The battery of a robot vacuum lies in a pocket with a screwed cover below it. It needs a cushion on top so that it doesn't rattle when the robot bumps into things or is carried. Positions are from the centre of the pack's top face, x along the pack.

- Pack: 70 x 37.5 mm seen from above, 195 g, its long edges rounded to 9 mm.
- Pocket roof: 2.1 mm above the pack.
- Two round pips, 4 mm across, hang 1 mm from the roof at (42, 14.5) and (−30, 14.5).
- A cable opening in the roof begins at x = 38.7.
- The cushion goes in with the pack, from below, and comes out with it at service.
- 300,000 a year.

A plain rectangle of soft closed-cell foam, 3 mm thick, fills the 2.1 mm gap with just under a third of squeeze. That holds the pack down on the cover and still takes up the scatter in pack height.

Between its rounded edges the pack's top is flat for 37.5 − 18 = 19.5 mm. The pad is 16 mm wide, so its adhesive lies on the flat throughout. At 50 mm long it supports most of the pack and ends well short of the cable opening. Its nearest corner is over 6 mm from the nearer pip.

Because it sticks to the pack and not to the pocket, it comes away with the old battery. It is die-cut from self-adhesive sheet, with 1 mm corners.

The part in FreeCAD (millimetres):

```python
"""Battery pad."""

import FreeCAD as App
import Part
from FreeCAD import Vector

pad = Part.makeBox(50, 16, 3, Vector(-25, -8, 0))
corners = [e for e in pad.Edges if abs(e.Vertexes[0].Z - e.Vertexes[-1].Z) > 1]
pad = pad.makeFillet(1, corners)

result = pad
Part.show(result)
```
